The last axis of a robot wrist has a small motor above a strain wave reducer, both inside a tubular neck. One part has to hold the motor in line with the reducer and fit them into the neck. Heights are from the neck's lower face, up positive.

- Neck: 41 mm H7 bore, 26 mm deep; face 59 mm across with eight M3 threads on a 52 mm circle.
- Reducer, from below: mounting ring 59 mm wide with matching holes, body 36 mm wide reaching 20.5 mm above the ring's seat.
- Motor, from above: its face stands 25 mm up. It has a 16 mm centring spigot and four M2.5 threads on a 24 mm circle; its body is 38 mm wide and its 6 mm shaft reaches 15 mm down into the reducer.
- The reducer's peak torque is 8.3 N m; its ring is screwed to the neck through this part.
- The shaft has no flexible coupling, so the two centres must agree closely.

Per year: 300.

With no coupling between motor and reducer, concentricity comes first. Both are centred by bores of the same piece, 16.03 mm for the motor and 36.03 mm for the reducer. Both bores can be turned from below in one clamping.

The piece is a cup with a brim, turned from C45 bar. The brim is 59 mm wide and 2.5 mm thick and lies between neck and reducer ring. Eight through holes let the reducer's mounting screws clamp it, so the 8.3 N m passes by friction and the cup needs no screws to the neck.

The sleeve is 40.96 mm outside, to slide into the 41 mm bore, and about 2.5 mm thick. Its top is a 3 mm web, 25 mm above the neck's face, that carries the motor. Four screws go in from below before the reducer is fitted. Their heads end 1.5 mm above its body, so the cup is no longer than it must be.

CAD program (CadQuery, mm):

```python
"""J6 motor mount. Up is +z; the neck's lower face lies at z = -53."""

import cadquery as cq

CLEAR = {2.5: 2.9, 3: 3.4}

J6_RING = 59
J6_PCD = 52
J6_SCREWS = 8
J6_BODY = 36
MOTOR_J6_PCD, MOTOR_J6_M, MOTOR_J6_SPIGOT = 24, 2.5, 16  # round, screwed by its face
NECK_BORE = 41
NECK_Z = -53
MOUNT_T, MOUNT_TOP, MOUNT_WEB = 2.5, -28, 3
J6_SEAT = NECK_Z - MOUNT_T

# (diameter, height) corners
J6_MOUNT = [
    (J6_BODY + 1.03, J6_SEAT),
    (J6_RING, J6_SEAT),
    (J6_RING, NECK_Z),
    (NECK_BORE - 0.04, NECK_Z),
    (NECK_BORE - 0.04, MOUNT_TOP - 0.5),
    (NECK_BORE - 1, MOUNT_TOP),
    (MOTOR_J6_SPIGOT + 0.03, MOUNT_TOP),
    (MOTOR_J6_SPIGOT + 0.03, MOUNT_TOP - MOUNT_WEB),
    (J6_BODY + 0.03, MOUNT_TOP - MOUNT_WEB),
    (J6_BODY + 0.03, J6_SEAT + 0.5),
]

mount = (
    cq.Workplane("XZ")
    .polyline([(d / 2, h) for d, h in J6_MOUNT])
    .close()
    .revolve(360, (0, 0, 0), (0, 1, 0))
)

# ring screws
mount = (
    mount.copyWorkplane(cq.Workplane("XY", origin=(0, 0, NECK_Z)))
    .polarArray(J6_PCD / 2, 22.5, 360, J6_SCREWS)
    .hole(CLEAR[3], MOUNT_T)
)

# motor screws
mount = (
    mount.copyWorkplane(cq.Workplane("XY", origin=(0, 0, MOUNT_TOP)))
    .polarArray(MOTOR_J6_PCD / 2, 45, 360, 4)
    .hole(CLEAR[MOTOR_J6_M], MOUNT_WEB)
)

result = mount
```
